Carries a robot arm's tool flange on its last gearhead. The tool's screws, M5 on a 31.5 circle, would run into the gearhead's, so the flange cannot be screwed on directly. Datum: the gearhead's output face, mm.
- Gearhead: output face 34.5 across, spigot 14 x 2, six M3 threads 6.2 deep on a 25.5 circle. The standing ring round the output ends 1 behind the datum.
- Tool flange: 63 across, its back face 7.5 forward of the datum, with a centring boss 38 x 2. Four M4 screws on a 45 circle, the first at 22.5°. A 4 mm dowel stands 4 out at radius 28, -22.5°.
- A loose 4 mm pin at radius 28, 0°, passes through to set the joint's zero.
- Torque 3.3 N m peak, plus a 1 kg load up to 50 in front of the flange.
- The flange can be changed after a crash.
- 300 a year.

Only 7.5 mm lies between gearhead and flange, and two sets of screws must share it. I sink the six M3 heads 3 mm below the floor of the flange's recess, so the flange closes over them. That leaves 2.3 mm under the heads. Peak torque puts 3.3 / 0.01275 = 260 N on the whole circle, which their clamping carries.

A recess 38 mm across and 2.2 mm deep centres the flange, and a 14 mm bore centres the hub on the spigot. Both must run true, so the part is turned from 6061-T6 and drilled afterwards.

At the back a boss 34 mm across and 1.5 mm high touches only the turning face and holds the 63 mm disc clear of the standing ring.

The M4 threads run right through. The flange's dowel enters a radial slot: the boss already centres, so the dowel only sets the angle.

CAD program (CadQuery, mm):

```python
"""Flange hub."""

import math
import cadquery as cq

HAND_L = 88
CLEAR = {2.5: 2.9, 3: 3.4, 4: 4.5, 5: 5.5, 6: 6.6, 8: 9}
COUNTERBORE = {2.5: 5, 3: 6, 4: 8, 5: 9.5, 6: 10.5}
LEAD_IN = 0.5
PIN_LEAD = 0.3
HOMING, RADIAL_PLAY = 4, 0.8  # the loose pin that sets the home pose of each axis, and the slots in which a pin only clocks its piece


def polar(r, angle):
    return r * math.cos(math.radians(angle)), r * math.sin(math.radians(angle))


def circle_of(d, n, start=0):
    return [polar(d / 2, start + 360 * k / n) for k in range(n)]


SPIGOT_D = 14
SMALL_OUT = 10.5
SMALL_SCREWS = circle_of(25.5, 6, 30)
TURN_Y = 63.5  # from the wrist centre to the seat of the last gearhead; HAND_L runs from the wrist centre too, to the tool flange's front
FLANGE_D = 63
FLANGE_T = 6.5
FLANGE_BOSS_D = 38
FLANGE_SCREWS = circle_of(45, 4, 22.5)
FLANGE_PIN_R, FLANGE_DOWEL_ANGLE = 28, -22.5
FLANGE_HOMING, FLANGE_DOWEL = (FLANGE_PIN_R, 0), polar(FLANGE_PIN_R, FLANGE_DOWEL_ANGLE)
HUB_T = HAND_L - FLANGE_T - TURN_Y - SMALL_OUT
HUB_BOSS_D, HUB_BOSS_H, HUB_RECESS, HUB_GRIP_M3 = 34, 1.5, 2.2, 2.3


def flange_hub_outside():
    r, boss = FLANGE_D / 2, HUB_BOSS_D / 2
    return [(boss, 0), (boss, HUB_BOSS_H), (r - PIN_LEAD, HUB_BOSS_H), (r, HUB_BOSS_H + PIN_LEAD), (r, HUB_T - PIN_LEAD), (r - PIN_LEAD, HUB_T)]


def flange_hub_inside():
    recess, bore, floor = FLANGE_BOSS_D / 2, SPIGOT_D / 2, HUB_T - HUB_RECESS
    return [(recess + PIN_LEAD, HUB_T), (recess, HUB_T - PIN_LEAD), (recess, floor), (bore, floor), (bore, LEAD_IN), (bore + LEAD_IN, 0)]


hub = (
    cq.Workplane("XZ")
    .polyline(flange_hub_outside() + flange_hub_inside())
    .close()
    .revolve(360, (0, 0), (0, 1))
)

# gearhead screws, sunk into the floor of the recess
hub = (
    hub.faces(">Z")
    .workplane(offset=-HUB_RECESS, origin=(0, 0, HUB_T))
    .pushPoints(SMALL_SCREWS)
    .cboreHole(CLEAR[3], COUNTERBORE[3], HUB_T - HUB_RECESS - HUB_GRIP_M3)
)

# M4 threads for the tool flange
hub = (
    hub.faces(">Z")
    .workplane(origin=(0, 0, HUB_T))
    .pushPoints(FLANGE_SCREWS)
    .hole(4)
)

# homing pin
hub = (
    hub.faces(">Z")
    .workplane(origin=(0, 0, HUB_T))
    .pushPoints([FLANGE_HOMING])
    .cskHole(HOMING, HOMING + 2 * PIN_LEAD, 90)
)

# The second of two dowels, or a pin beside a pilot, only clocks its piece.
hub = (
    hub.faces(">Z")
    .workplane(origin=(0, 0, HUB_T))
    .pushPoints([FLANGE_DOWEL])
    .slot2D(HOMING + RADIAL_PLAY, HOMING, FLANGE_DOWEL_ANGLE)
    .cutThruAll()
)

result = hub
```
